- Where a servo's lead leaves the case, this part holds it and closes the gap.
- Datum: middle of a notch's open lower edge, in the case's end wall; mm. The notch is 5.4 wide and 2.8 high, and the wall is about 1.2 thick.
- A flat cover closes the notch from below, once the lead is in.
- Lead: three round wires side by side, 1.2 across at 1.27 pitch, centred 1.4 above the edge. It is threaded through before its ends are soldered.
- Inside, screw posts stand 8.3 apart, and a circuit board begins about 2.3 from the wall's middle.
- Vibration, tugs on the lead, and traces of fuel, oil and grease.
- 20,000 a year.

The closing cover can do the clamping, so the grommet needs no glue. I make its neck 3.2 mm high for a 2.8 mm notch. The cover squeezes it by 0.4 mm, and the rubber grips the wires.

A rim on each side of the wall, 0.8 mm thick, keeps it from being pulled out or pushed in. The neck between them is 1.25 mm long, an easy fit on the wall. The rims stand out at the top and sides only, because the bottom must lie flat on the cover. They are 6.8 mm wide, which fits between the screw posts, and the inner one ends well short of the board.

The lead's opening is a slot with round ends, 3.74 x 1.2 mm, as wide and high as the three wires together. They are threaded through before the squeeze.

NBR is chosen because it withstands fuel, oil and grease. It is moulded, with a slide to form the slot.

The part in CadQuery (millimetres):

```python
"""Grommet. Grips the flat lead, between the case's notch and the bottom cover"""

import cadquery as cq

BASE_Z = 1.7
WIRE_D, WIRE_PITCH, LEAD_Z = 1.2, 1.27, 3.1
NOTCH_W, NOTCH_H, GROMMET_RIM = 5.4, 2.8, 0.8
GROMMET_NECK = 1.25
GROMMET_SQUEEZE = 0.4
ON_FLOOR = (True, True, False)


def lead_section():
    return (
        cq.Workplane("YZ")
        .center(0, LEAD_Z - BASE_Z)
        .slot2D(2 * WIRE_PITCH + WIRE_D, WIRE_D)
    )


rim = (
    cq.Workplane("XY")
    .box(
        GROMMET_NECK + 2 * GROMMET_RIM,
        NOTCH_W + 2 * GROMMET_RIM - 0.2,
        NOTCH_H + GROMMET_SQUEEZE + GROMMET_RIM,
        centered=ON_FLOOR,
    )
    .edges("|X and >Z")
    .fillet(GROMMET_RIM)
)
groove = cq.Workplane("XY").box(GROMMET_NECK, 2 * NOTCH_W, 2 * NOTCH_H, centered=ON_FLOOR)
neck = cq.Workplane("XY").box(GROMMET_NECK, NOTCH_W, NOTCH_H + GROMMET_SQUEEZE, centered=ON_FLOOR)

grommet = rim.cut(groove).union(neck).cut(lead_section().extrude(NOTCH_W, both=True))

result = grommet
```
